A coloured, rounded edge is wanted round the thumb pad of a pipette's tip ejector, comfortable for hundreds of presses a day and firmly held. The pad stands 3 mm high on a plate that reaches about 1.5 mm further out; it is 12.4 mm wide near the handle and 9.7 mm at its outer end, 24 mm from the pipette's axis, slopes down outward by 7°, and has a hollow of 2.4 mm radius at each corner next to the handle. In each side, 18 mm from the axis, is a pocket 2 mm long with its roof 1.8 mm above the plate, and the handle's front is a 14 mm radius about the axis. Thumbs press with 10 N, by mistake 30 N; the piece is wiped with 70% ethanol and steamed at 121 °C, and the yearly number is 60,000.

The pad takes most of the push, so this piece only has to frame it, feel smooth and stay on. I make it a U, open toward the handle, 2.8 mm high and 2 mm wide. That leaves the pad 0.2 mm proud, and what the thumb puts on the rim goes straight into the plate.

Moulded PP suits it: it takes colour, ethanol and steam, and it lets the legs spread as the piece is pushed on. Two barbs, ramped below and square on top, then catch in the pockets by about 0.3 mm. The opening is 0.04 mm tight on each side, which stops rattle, and the ends of the U turn into the pad's hollows.

The outer edges have 0.9 mm radii for the thumb. The inner ends follow a 14.4 mm radius and clear the handle by 0.4 mm. Because the opening goes right through, the barbs' tops need no slide in the mould.

The model, in CadQuery:

```python
"""Ejector button."""

import math

import cadquery as cq

FOOT_Z = 142
TOP_Z = 242
FRONT_R = 13
FRONT_LEAN = 0.01
STRIP_TOP_W = 16.6
NECK_W = 7.8
THUMB_H = 2.8
THUMB_Y = -26
THUMB_RIM = 2
THUMB_TILT = 7
CATCH_X, CATCH_Y, CATCH_Z, CATCH_W = 5.5, -18, 1.2, 1.6  # two barbs snap the button to the lever


def barbs(y, crest, top, width):
    """Two barbs that face each other, square on top and ramped below."""
    return (
        cq.Workplane("XZ", origin=(0, y, 0))
        .polyline([(crest, top), (crest, top - 0.5), (crest + 0.7, top - 1.5), (crest + 0.7, top)])
        .close()
        .extrude(width / 2, both=True)
        .mirror("YZ", union=True)
    )


def front_r(z):
    return FRONT_R + FRONT_LEAN * (z - FOOT_Z)


def thumb(inset):
    """The thumb pad's outline, tilted and then extruded straight up."""
    front_x, back_x = STRIP_TOP_W / 2 - inset, 6.8 - inset
    front_y, back_y = -10, THUMB_Y + inset

    # the sides leave the front edge square to it and curve inwards
    dx, dy = front_x - back_x, front_y - back_y
    side_r = (dx**2 + dy**2) / (2 * dx)
    half = math.atan2(dx, dy)
    mid_x = front_x - side_r * (1 - math.cos(half))
    mid_y = front_y - side_r * math.sin(half)

    pad = (
        cq.Sketch()
        .segment((-front_x, front_y), (front_x, front_y))
        .arc((front_x, front_y), (mid_x, mid_y), (back_x, back_y))
        .segment((back_x, back_y), (-back_x, back_y))
        .arc((-back_x, back_y), (-mid_x, mid_y), (-front_x, front_y))
        .assemble()
        .vertices("<Y")
        .fillet(3.6 - inset)
        .reset()
        .circle(front_r(TOP_Z) + 0.4, mode="s")
    )
    if inset > 1:  # the button's ends wrap round the lever's nose
        nose_x = NECK_W / 2 + 1 + inset
        pad = pad.push([(nose_x, -12), (-nose_x, -12)]).circle(inset + 0.4, mode="s")

    pivot = cq.Vector(0, -front_r(TOP_Z), 0)
    face = pad.reset().faces().val().rotate(pivot, pivot + cq.Vector(1, 0, 0), THUMB_TILT)
    return cq.Workplane(obj=cq.Solid.extrudeLinear(face, cq.Vector(0, 0, THUMB_H)))


button = (
    thumb(0)
    .edges("not |Z")
    .filter(lambda edge: edge.Center().y < -15)
    .fillet(0.9)
    .cut(thumb(THUMB_RIM))
    .union(barbs(CATCH_Y, CATCH_X, CATCH_Z, CATCH_W))
)

result = button
```
